Six positive plates in a battery cell must be joined to one terminal post. Each plate sends up a lug, 25 x 5 mm, at 18.8 mm pitch. The lug tops are z = 0 and are welded from above. The post's foot, 27.5 mm across, is welded on at z = 0, centred on the row but 9 mm to the inner side of the lugs' centreline.

Separators end at z = -21.9 mm, and a 12 mm deep space above them must stay free for a cooling comb, within 0.1 mm. End packing leaves 117 mm along the row. On the outer side a guide face stands 28.1 mm from the lugs' centreline; it should stop the part turning under 10 N m of bolt torque. The peak current is 1,500 A for 5 s. The foundry has no lead, so first castings prove mould and fit. 30,000 a year.

A plain bar with six slots gathers the lugs and gives the post a flat seat. It is 10 mm thick, which leaves 11.9 mm for the comb, and 116.4 mm long, to fit between the end packing.

Its 55 mm width leaves 14.5 mm of metal beside each slot. At the inner slots two lugs' current, 500 A, passes through 290 mm², or 1.7 A/mm². The width also puts the long edge 0.6 mm from the guide face, so bolt torque turns the bar only slightly before it bears there.

The slots narrow from 26 x 6 mm below to 25.3 x 5.3 mm on top. They guide the lugs in, leave little gap at the weld and release from the mould.

It is gravity cast in brass to prove the mould. The lead weld remains unproved, and a working strap must be lead alloy.

The model, in build123d:

```python
"""Positive strap. Here z = 0 is the bar's underside; the lug tops and the post's foot come at z = 10."""

from math import radians, tan
from build123d import *

ROOT_R = 0.8
POSITIVES = 6
LUG_W = 25
LUG_PLAY = 0.15
BAR_T = 5
TUBE_D = 8.8
NEG_T = 3.6
SEP_T = 3.2
STRAP_W, STRAP_T, STRAP_R, STRAP_DRAFT = 55, 10, 3, 2
PLATE_PITCH = NEG_T + TUBE_D + 2 * SEP_T
STACK = POSITIVES * PLATE_PITCH + NEG_T
NEG_Y = [(i - POSITIVES / 2) * PLATE_PITCH for i in range(POSITIVES + 1)]
POS_Y = [y + PLATE_PITCH / 2 for y in NEG_Y[:-1]]
CUT = Mode.SUBTRACT
lugs = len(POS_Y)
lug_t = BAR_T

flare = 2 * (LUG_PLAY + STRAP_T * tan(radians(STRAP_DRAFT)))
with BuildPart() as bar:
    with BuildSketch():
        RectangleRounded(STRAP_W, STACK, STRAP_R)
    extrude(amount=STRAP_T, taper=STRAP_DRAFT)
    with BuildSketch(), GridLocations(0, PLATE_PITCH, 1, lugs):
        RectangleRounded(LUG_W + flare, lug_t + flare, ROOT_R)
    extrude(amount=STRAP_T, taper=STRAP_DRAFT, mode=CUT)

result = bar.part
```
